- Carries the force of a 25 mm pneumatic piston out to the driver of a gripper jaw, over an 80 mm stroke: 393 N push, 330 N pull.
- All stations run from the driver's end, z 0.
- Driver: a fork 7.2 wide and 2 deep, and an M4 screw that reaches z 10.1.
- Seal and bush: a nitrile lip seal for a 10 mm rod, and a 10.00 bush. The driver's end is pushed through the seal at assembly.
- Piston plate: 8 mm hole, from z 96.9 to 98.4, clamped against the rod.
- Piston: 8 mm socket from z 98.4 to 102.35. An O-ring of 1.2 cord lies on its floor and must be squeezed by about a fifth. An M5 screw reaches back to z 95.4.
- Both screws are tightened with 3 N m, and the rod's sealing surface may not be gripped.
- Filtered air, indoors. Yearly need: 2,000.

The seal decides the surface: stainless 303, turned and then centreless ground to 9.95, which gives 0.05 play in the bush. Strength does not decide the diameter; the ends do. The M5 thread leaves 1.5 of wall in the pilot, and a thinner rod would have little shoulder left to clamp the plate.

- The driver's end is a tenon 9 across with flats 7 apart. The fork holds it while the M4 screw is tightened, and a spanner while the M5 is.
- Being smaller than the rod, the tenon passes the seal's lip untouched. A cone 1.5 long then opens the lip.
- The M4 hole is plain for its first 3.5 mm, so the short screw has length to stretch.
- The pilot is 7.96 across and 4.5 long. It ends 0.95 short of the socket's floor, which squeezes the 1.2 cord by 21 %.

The part in build123d (millimetres):

```python
"""Piston rod. From the driver's end up. The flats hold it while either screw is turned; the cone leads through the rod seal."""

from math import radians, tan
from build123d import *

EDGE = 0.3  # edge break and lead-in
DRILL_POINT = 140
TAP_DRILL = {4: 3.3, 5: 4.2, 6: 5.1}  # core drill for each thread; the rod has M4 and M5
CAP_FACE_X = 97.4
JAW_X = -12
DRIVER_T = 9.5
DRIVER_X = JAW_X - DRIVER_T
LEG_T = 8
FORK_DEPTH = 2
CLEARANCE_M4 = 4.5
CAP_T = 4.4
CAP_X = CAP_FACE_X - CAP_T
RECESS_DEPTH = 1
BUFFER_T = 2
PISTON_LAND = 1
PISTON_CROWN = 2.5
PLATE_T = 2.5
SEAL_GROOVE_W = 2.5
MAGNET_W = 3
HUB_L = MAGNET_W + 0.1
PISTON_L = HUB_L + PISTON_LAND + SEAL_GROOVE_W + PISTON_CROWN
PISTON_X = CAP_X + RECESS_DEPTH - BUFFER_T - PISTON_L
PLATE_X = PISTON_X - PLATE_T
PILOT_D = 8
PILOT_L = 4.5
PILOT_PLAY = 0.04
ROD_SIZE, ROD_PLAY, ROD_LEAD_L = 10, 0.05, 1.5
TENON_D, TENON_FLATS, TENON_L = 9, 7, 2.2  # small enough to pass the rod seal's lip untouched
ROD_D, ROD_X = ROD_SIZE - ROD_PLAY, DRIVER_X + LEG_T - FORK_DEPTH
ROD_L = PLATE_X + RECESS_DEPTH - ROD_X  # to the shoulder
ROD_M4_THREAD, ROD_M4_DRILLED, ROD_M5_THREAD, ROD_M5_DRILLED = 11.5, 14, 8.5, 11.5
ROD_M4_FREE = 3.5  # plain hole ahead of the thread, for the screw to stretch in
HANGING = (Align.CENTER, Align.CENTER, Align.MAX)


def point_length(d, point=DRILL_POINT):
    """How far a drill's tip runs ahead of its full diameter."""
    return d / 2 / tan(radians(point / 2))


def mouth(at, out):
    """The place of a hole or plug on a face that looks toward out."""
    return Plane(origin=at, z_dir=out).location


def half_section(*points):
    """The sketch of a round piece from (radius, z) corners, to revolve about Z."""
    with BuildSketch(Plane.XZ) as section:
        with BuildLine():
            Polyline(*points, close=True)
        make_face()
    return section.sketch


def drilled(d, depth, point=DRILL_POINT):
    """The room of a drilled hole, down from z = 0."""
    with BuildPart() as hole:
        revolve(half_section((0, 1), (d / 2, 1), (d / 2, -depth), (0, -depth - point_length(d, point))), Axis.Z)
    return hole.part


def tapped(d, thread, depth, point=DRILL_POINT):
    """The room of a blind tapped hole, down from z = 0."""
    with BuildPart() as hole:
        add(drilled(TAP_DRILL[d], depth, point))
        with Locations((0, 0, 1)):
            Cylinder(d / 2, thread + 1, align=HANGING)
    return hole.part


r, tenon, pilot, top = ROD_D / 2, TENON_D / 2, (PILOT_D - PILOT_PLAY) / 2, ROD_L + PILOT_L
with BuildPart() as rod:
    with BuildSketch():
        Circle(tenon)
        Rectangle(ROD_SIZE, TENON_FLATS, mode=Mode.INTERSECT)
    extrude(amount=TENON_L)
    chamfer(rod.edges().group_by(Axis.Z)[0], EDGE)
    revolve(half_section((0, TENON_L), (tenon, TENON_L), (r, TENON_L + ROD_LEAD_L), (r, ROD_L), (pilot, ROD_L),
                         (pilot, top - EDGE), (pilot - EDGE, top), (0, top)), Axis.Z)
    with Locations((0, 0, top)):
        add(tapped(5, ROD_M5_THREAD, ROD_M5_DRILLED), mode=Mode.SUBTRACT)
    with Locations(mouth((0, 0, 0), (0, 0, -1))):
        add(tapped(4, ROD_M4_THREAD, ROD_M4_DRILLED), mode=Mode.SUBTRACT)
        add(drilled(CLEARANCE_M4, ROD_M4_FREE), mode=Mode.SUBTRACT)

result = rod.part
```
